An indicator has a small hand that counts the turns of the large one. Design the arbor that carries it.

Datum is the rear face of the rear ruby. Both rubies are 1.2 mm long with 1.20 mm holes; the front one begins at 3.7 mm. Between them sits a brass wheel with a 2.00 mm bore, from 1.3 to 3.5 mm, and it must turn with you. A hairspring on the wheel's hub pulls round with up to 0.5 N mm.

The hand has a brass hub 1.0 mm long, from 6.3 to 7.3 mm, bored to suit your end. It must go on by thumb, with about 25 N, stay put, and pull off for service. That push lands on the rear ruby. The arbor turns through about 190 degrees in use. 2,000 a year.

The hand decides the front end. A press fit tight enough to hold would need a tool and a heavy push through the ruby. A 1:20 taper grips under the thumb: its slope of 0.025 a side is far below the friction of brass on steel, so it holds itself, yet a straight pull frees it. It runs from 1.17 to 1.11 mm over the last 1.2 mm.

The pivots are 1.17 mm, 0.03 mm under the rubies' holes. Between them the arbor is 2.02 mm, a firm press for the wheel: 0.02 mm on a 2 mm bore takes the brass past yield and needs a few hundred newtons, so the wheel goes on before the arbor meets the rubies. Its two shoulders stand 0.05 mm off the rubies for end play. The rear one spreads the thumb's 25 N over 2.1 mm² of ruby, about 12 MPa.

Thin pivots need a hard, smooth surface, so I turn the arbor from 420 stainless, harden it and grind pivots, seat and taper.

CAD program (FreeCAD, mm):

```python
"""Counter arbor. z runs forward; the brief's datum, the rear face of the rear ruby, is at z = 2.3 (BRIDGE_Z)."""

import FreeCAD as App
import Part
from FreeCAD import Vector

PLAY = 0.03  # running fits, off the shaft
PIN_TIGHT = 0.02
PLATE_T = 1.2
PLATE_Z = 6
BRIDGE_Z = 2.3
END_SHAKE = 0.05
PIVOT_D = 1.2
ARBOR_D = 2
HAND_T = 0.3
HUB_HEAD = 0.4
TAPER = 1 / 20
TAPER_L = 1.2
COUNTER_HAND_Z = 8.9
TAPER_END_D = PIVOT_D - PLAY - TAPER * TAPER_L
BRIDGE_FACE = BRIDGE_Z + PLATE_T


def taper_root(hand_z):
    return hand_z + HAND_T + HUB_HEAD - TAPER_L


pivot_r = (PIVOT_D - PLAY) / 2
arbor_r = (ARBOR_D + PIN_TIGHT) / 2
root = taper_root(COUNTER_HAND_Z)
chamfer = 0.1

# Half section of the arbor, from the bridge pivot up to the hand taper
section = Part.makePolygon([
    Vector(0, 0, BRIDGE_Z),
    Vector(pivot_r - chamfer, 0, BRIDGE_Z),
    Vector(pivot_r, 0, BRIDGE_Z + chamfer),
    Vector(pivot_r, 0, BRIDGE_FACE + END_SHAKE),
    Vector(arbor_r, 0, BRIDGE_FACE + END_SHAKE),
    Vector(arbor_r, 0, PLATE_Z - END_SHAKE),
    Vector(pivot_r, 0, PLATE_Z - END_SHAKE),
    Vector(pivot_r, 0, root),
    Vector(TAPER_END_D / 2, 0, root + TAPER_L),
    Vector(0, 0, root + TAPER_L),
    Vector(0, 0, BRIDGE_Z),
])
arbor = Part.Face(section).revolve(Vector(0, 0, 0), Vector(0, 0, 1), 360)

result = arbor
Part.show(result)
```
